In a servo's folded gear train, this wheel takes the second reduction, 4 : 1, and turns above a fixed hood that covers the motor's pinion. Zero height is the underside of the wheel's teeth; all distances are from its axis.

- Driving pinion: 12 teeth, module 0.3, shift +0.4, axis 9 mm away, teeth from z -0.5 to 1.7.
- The hood rises inside the wheel: 6.9 mm across up to z 2.95, then a 3.8 mm boss up to z 3.55.
- The wheel is fixed to a coaxial pinion of 10 teeth, module 0.4, shift +0.4, which runs on the pin and starts its free teeth at z 5.6. The teeth can run on below that as a joint.
- Beside it, 9 mm away, turns a pinion 7.25 mm across from z 1.75 to 6.15. A large wheel passes overhead at z 6.15.
- Torque at stall is 0.124 N m, at some 750 rpm unloaded. It is greased.
- 50,000 wheels are needed a year.

The neighbours leave room for a wide wheel only at the bottom. Above z 1.75 the next pinion comes within 5.4 mm of the axis. So the part becomes a hat: a brim with 48 teeth, 1.2 mm thick, and a crown 9.4 mm across that leaves about 0.7 mm to that pinion.

The crown is bored to 7.6 mm, which clears the hood by 0.3 mm a side and leaves a 0.9 mm wall. Its top is a web 2 mm thick, from z 3.6 to 5.6, just above the boss.

The tooth load is 0.124 / 0.0072 = 17 N, light enough for brass, which turns fast. Outside and bore are turned first and the hollow in a second chucking, then the brim is hobbed.

Ten slots broached in the web take the pinion's teeth. They carry 0.124 / 0.0019 = 65 N over about 7 mm², or 9 MPa, so torque doesn't depend on the press.

CAD program (FreeCAD, mm):

```python
"""Second wheel. A hollow hat that sits over the fixed hood."""

import math
import FreeCAD as App
import Part
from FreeCAD import Vector

MESH_2 = (0.3, 12, 48, 0.4, 0.035)
MESH_3 = (0.4, 10, 35, 0.4, 0.02)
PRESSURE_ANGLE = 20
TIP_CUT = 0.025  # off the tips of the teeth
GEAR_CHAMFER = 0.1
PRESS = 0.02
WHEEL_2_H = 1.2
HAT_D, HAT_H, HAT_BORE_D, HAT_WEB = 9.4, 5.6, 7.6, 2
SEAT_2 = (MESH_3, 3.5, 4.2, 0, PRESS)


def turned(points):
    """A half section of (diameter, z), revolved about z."""
    corners = [Vector(d / 2, 0, z) for d, z in points]
    half = Part.Face(Part.makePolygon(corners + corners[:1]))
    return half.revolve(Vector(0, 0, 0), Vector(0, 0, 1), 360)


def pinion_of(mesh):
    return mesh[0], mesh[1], mesh[3], mesh[4]


def wheel_of(mesh):
    return mesh[0], mesh[2], -mesh[3], mesh[4]


def tip_d(module, teeth, shift, _):
    return module * (teeth + 2 + 2 * shift) - 2 * TIP_CUT


def half_tooth(module, teeth, shift, backlash, r):
    """Half the angle that an involute tooth spans at radius r."""
    pressure, pitch_r = math.radians(PRESSURE_ANGLE), module * teeth / 2
    involute = lambda radius: math.tan(a := math.acos(min(pitch_r * math.cos(pressure) / radius, 1))) - a
    tooth = module * (math.pi / 2 + 2 * shift * math.tan(pressure)) - backlash
    return tooth / (2 * pitch_r) + involute(pitch_r) - involute(r)


def cut_teeth(shape, module, teeth, shift, backlash, z0, z1):
    """Involute tooth gaps from z0 to z1; a tooth points along +x."""
    root_r, out_r = module * (teeth / 2 + shift - 1.25), tip_d(module, teeth, shift, backlash) / 2 + 0.02
    half_gap = lambda r: math.pi / teeth - half_tooth(module, teeth, shift, backlash, r)
    polar = lambda r, side: Vector(r * math.cos(half_gap(r)), side * r * math.sin(half_gap(r)), z0)
    foot_r = root_r + module / 4
    radii = [foot_r + (out_r - foot_r) * k / 5 for k in range(6)]
    flanks = []
    for side in (1, -1):
        curve = Part.BSplineCurve()
        curve.interpolate([polar(r, side) for r in radii])
        flanks.append(curve.toShape())
    root = Part.Arc(polar(foot_r, 1), Vector(root_r, 0, z0), polar(foot_r, -1)).toShape()
    outside = Part.makePolygon([polar(out_r, -1), Vector(out_r + module, 0, z0), polar(out_r, 1)])
    outline = Part.Wire([flanks[0], root, flanks[1], *outside.Edges])
    gap = Part.Face(outline).extrude(Vector(0, 0, z1 - z0))
    gaps = [gap.rotated(Vector(0, 0, 0), Vector(0, 0, 1), (180 + 360 * k) / teeth) for k in range(teeth)]
    return shape.cut(gaps).removeSplitter()


def broach_outline(seat):
    """Corners of the broach that cuts a slot for each of a pinion's stubs."""
    mesh, bore_d, seat_d, angle, _ = seat
    flank = [(r, half_tooth(*pinion_of(mesh), r)) for r in (bore_d / 2 - PRESS, (bore_d + seat_d) / 4, seat_d / 2)]
    slot = [*[(r, -a) for r, a in flank], (seat_d / 2, 0), *flank[::-1]]
    starts = [math.radians(angle + 360 * k / mesh[1]) for k in range(mesh[1])]
    return [(r * math.cos(start + a), r * math.sin(start + a)) for start in starts for r, a in slot]


def cut_slots(shape, seat, z0, z1):
    corners = [Vector(x, y, z0) for x, y in broach_outline(seat)]
    slots = Part.Face(Part.makePolygon(corners + corners[:1]))
    return shape.cut(slots.extrude(Vector(0, 0, z1 - z0))).removeSplitter()


def disc_outline(d, height):
    c = GEAR_CHAMFER
    return [(d - 2 * c, 0), (d, c), (d, height - c), (d - 2 * c, height)]


def hat_outline():
    c = GEAR_CHAMFER
    return [*disc_outline(tip_d(*wheel_of(MESH_2)), WHEEL_2_H), (HAT_D, WHEEL_2_H), (HAT_D, HAT_H - 2 * c), (HAT_D - 4 * c, HAT_H)]


bore_d = SEAT_2[1]
wheel = turned([(HAT_BORE_D, 0), *hat_outline(), (bore_d + 2 * GEAR_CHAMFER, HAT_H), (bore_d, HAT_H - GEAR_CHAMFER), (bore_d, HAT_H - HAT_WEB), (HAT_BORE_D, HAT_H - HAT_WEB)])
wheel = cut_teeth(wheel, *wheel_of(MESH_2), 0, WHEEL_2_H)
wheel = cut_slots(wheel, SEAT_2, HAT_H - HAT_WEB, HAT_H)

result = wheel
Part.show(result)
```
